Each wheel of a six-wheeled patrol robot swings on two arms, held between a pair of these parts with 60 mm between them, welded to a 25 mm square steel rail. Measured from the rail's lower outer edge, the 8 mm pivots lie 2 mm out and 54 mm down, and 24 mm out and 8 mm up, and the damper's 8 mm bolt lies 57 mm out and 36 mm up. A bump pushes the damper bolt up with 950 N per pair, and driving or braking, which acts at the floor, pushes the lower pivot along the rail with up to 540 N. Above the rail a body panel is lowered in behind the parts and comes out to 4.6 mm from the rail's face. On the front pairs an 8 mm steel shelf, which carries a sensor post and the bumper, is welded on the top edges, 48 mm above the rail's lower edge. The robot works outdoors, and 600 parts are needed a year.

Three bores in one plane and a weld to a square tube call for a flat plate. At 600 a year it is laser cut from 5 mm S355, with no bending.

The outline wraps the rail's lower outer corner, so it is welded along the side and the underside. Above the rail it steps out to 5 mm from the rail's face, which lets the panel slip in behind with 0.4 mm to spare. Its flat top takes the shelf.

In its own plane the plate is hardly loaded. The push along the rail decides the thickness, because it bends the plate flat. If one plate takes all 540 N at the lower pivot, 54 mm below the rail, the 57 mm wide root would see about 123 MPa, a third of the steel's yield, were it held over its whole width. But the rail covers only 22 mm of it, and the rest hangs on the weld at the rail's side. If those 22 mm took the whole moment, they would see about 318 MPa, nine tenths of the yield. So 5 mm doesn't yield, with little to spare in that worst case. Whether the welds last is still open: the push reverses between driving and braking, and such swings crack a weld far below yield. Before the series, a welded pair must be pushed to and fro with 540 N at the lower pivot, as often as the robot will start and stop in its life.

Welding would pull finished bores out of line. Each pair is therefore welded on a 60 mm spacer, and the 8 mm H7 holes are drilled and reamed through both plates afterwards.

The model, in OpenSCAD:

```openscad
// Hanger. x runs outward from the robot's middle and y up from the floor; the rail's lower outer edge is at (148, 182).

$fn = 96;
eps = 0.01;

DAMPER_ARM = 55;
PIVOTS = [[150, 128], [172, 190]];  // inner pivots of the lower and upper arm
PIVOT_D = 8;
PLATE_T = 5;
DAMPER_L = 90;
DAMPER_TOP = [PIVOTS[0][0] + DAMPER_ARM, PIVOTS[0][1] + DAMPER_L];
HANGER = [
    [148, 207], [153, 207], [153, 230], [208, 230], [215, 223],
    [215, 210], [184, 200], [184, 184], [161, 122], [154, 117],
    [143, 117], [138, 124], [126, 173], [126, 182], [148, 182]
];

module holes(places, d) {
    for (p = places)
        translate([p[0], p[1], -eps])
            cylinder(d = d, h = PLATE_T + 2 * eps);
}

difference() {
    linear_extrude(PLATE_T)
        polygon(HANGER);
    holes([each PIVOTS, DAMPER_TOP], PIVOT_D);  // H7; each pair is welded on a 60 mm spacer, then reamed in line
}
```
